- Job: hook the front edge of a drone's removable hatch under the fixed deck. Screws hold the hatch's other end.
- Datum: x forward from the wing root, z up from the pod's axis.
- The hatch ends at x 776 on the centreline; the deck begins 0.8 mm further forward. Both are 1.2 mm thick.
- Their outer crown lies at z 98.7 at x 751, z 90.1 at x 776 and z 86.9 at x 785. Across, the deck is a superellipse of exponent 2.7, with half width 105 at x 720 and 73 at x 820.
- A frame at x 772 to 778 leaves a notch 34.2 mm wide, open down to z 78.
- It is bonded inside the hatch and slides under the deck as the hatch closes.
- Load: 30 N outward at its tip.
- Quantity: 60 a year.

A flat strip would touch this falling, curved crown only in places. Sintered PA12 follows the surface without a tool, and it bends a little instead of cracking when the hatch is forced.

The strip is 30 mm wide, which leaves 2.1 mm on each side in the notch. It runs 25 mm back under the hatch, for a bond of 25 x 30 = 750 mm², and 9 mm forward, so about 8 mm hooks under the deck.

It is 2.3 mm thick. At the hatch's edge 30 N x 9 mm bends a section of 30 x 2.3² / 6 = 26 mm³, which gives about 10 MPa. PA12 carries roughly 45 MPa.

Its upper face lies 0.18 mm below the skins. That gap is the glue line under the hatch and the sliding clearance under the deck.

CAD program (FreeCAD, mm):

```python
"""Front hatch tongue."""

import FreeCAD as App
import Part
from FreeCAD import Vector
from math import cos, hypot, pi, radians, sin, sqrt, tan

SHELL_BOND = 0.18  # gap over the tongue: glue under the hatch, clearance under the deck
MOULD_DRAFT = 1.3
POD_NOSE = 915
POD_WALL, POD_PITCH = 1.2, 40  # the pitch of the lofted sections
DECK_FULLNESS = 2.7  # 2 would be an ellipse
POD_ROWS = (  # station, half width, depth below the axis, height above it
    (-680, 51, 52, 48), (-600, 66, 63, 68), (-500, 85, 73, 89), (-380, 106, 82, 110), (-250, 122, 88, 128), (-100, 132, 92, 145), (60, 139, 94, 158),
    (250, 143, 94, 163), (450, 140, 90, 155), (600, 127, 81, 136), (720, 105, 68, 108), (820, 73, 50, 73), (880, 43, 31, 42), (POD_NOSE, 0, 0, 0))

HATCH_REAR, HATCH_FRONT = 138, 775
HATCH_SILL = 104, 68  # its height at the rear and at the front
TONGUE_WIDTH, TONGUE_LAP, TONGUE_REACH, TONGUE_THICK = 30, 25, 9, 2.5  # hooks each hatch under the deck


def blend(rows, station, scale=float):
    """The row at any station, on smooth curves that pass through the given rows and never overshoot them."""
    marks = [scale(row[0]) for row in rows]
    k = min(max(sum(mark <= scale(station) for mark in marks) - 1, 0), len(rows) - 2)
    step = marks[k + 1] - marks[k]
    t = (scale(station) - marks[k]) / step

    def slope(i, column):
        spans = min(max(i - 1, 0), len(rows) - 2), min(i, len(rows) - 2)
        p, q = ((rows[j + 1][column] - rows[j][column]) / (marks[j + 1] - marks[j]) for j in spans)
        return 2 * p * q / (p + q) if p * q > 0 else 0

    return [(1 + 2 * t) * (1 - t) ** 2 * rows[k][c] + t * (1 - t) ** 2 * step * slope(k, c)
            + t * t * (3 - 2 * t) * rows[k + 1][c] + t * t * (t - 1) * step * slope(k + 1, c) for c in range(1, len(rows[0]))]


def toward(tip):
    """A scale of stations that closes in on a round tip."""
    return lambda x: -sqrt(max(tip - x, 0))


def stations(first, last, tip, pitch, nose=150):
    """Stations a pitch apart, and closer toward the tip."""
    a, b = (sqrt((tip - x) * (tip - x + 2 * nose)) for x in (first, last))
    count = max(round((a - b) / pitch), 4)
    return [tip + nose - hypot(nose, a + (b - a) * k / count) for k in range(count + 1)]


def deck_arch(x):
    wide, _, high = blend(POD_ROWS, x, toward(POD_NOSE))
    return wide, high


def arch_point(x, turn):
    wide, high = deck_arch(x)
    radius = (abs(cos(turn)) ** DECK_FULLNESS + abs(sin(turn)) ** DECK_FULLNESS) ** (-1 / DECK_FULLNESS)
    rise = high * radius * sin(turn)
    return Vector(x, (wide - rise * tan(radians(MOULD_DRAFT))) * radius * cos(turn), rise)


def arch_normal(x, turn):
    around = arch_point(x, turn + 0.001) - arch_point(x, turn - 0.001)
    normal = around.cross(arch_point(x + 0.02, turn) - arch_point(x - 0.02, turn))
    normal.normalize()
    return normal


def skin_point(x, turn, inset):
    """A point of the section at x that lies inset under the outer face."""
    normal = arch_normal(x, turn)
    across = Vector(0, normal.y, normal.z)
    return arch_point(x, turn) - across * (inset / across.dot(across))


def arch_wire(x, inset, below=0, count=20):
    points = [skin_point(x, pi * k / count, inset) for k in range(count + 1)]
    ways = [(skin_point(x, t + 0.001, inset) - skin_point(x, t - 0.001, inset)) * (pi / count / 0.002) for t in (0, pi)]
    for k, way in zip((0, -1), ways):
        points[k] = points[k] - way * ((points[k].z + below) / way.z)
    curve = Part.BSplineCurve()
    curve.interpolate(Points=points, Parameters=[float(k) for k in range(count + 1)],
                      InitialTangent=ways[0], FinalTangent=ways[1])
    return Part.Wire([curve.toShape(), Part.makeLine(points[-1], points[0])])


def half_body(first, last, inset, below=0):
    """Lofted half of the pod between two stations. A room reaches below the parting, so that it cuts clean."""
    return Part.makeLoft([arch_wire(x, inset, below) for x in stations(first, last, POD_NOSE, POD_PITCH)], True)


def hatch_tip():
    """Station of the middle of its front edge."""
    _, high = deck_arch(HATCH_FRONT)
    lean = (HATCH_SILL[0] - HATCH_SILL[1]) / (HATCH_FRONT - HATCH_REAR)
    return HATCH_FRONT + (high - HATCH_SILL[1]) * lean


def deck_lining(first, last, depth, width, gap=SHELL_BOND):
    """A strip that lies against the inside of the deck or a hatch."""
    lining = half_body(first, last, POD_WALL + gap)
    lining = lining.cut(half_body(first - 1, last + 1, POD_WALL + depth, 0.3))
    strip = Part.makeBox(last - first + 4, width, 199, Vector(first - 2, -width / 2, 1))
    return lining.common(strip).removeSplitter()


result = deck_lining(hatch_tip() - TONGUE_LAP, hatch_tip() + TONGUE_REACH, TONGUE_THICK, TONGUE_WIDTH)
Part.show(result)
```
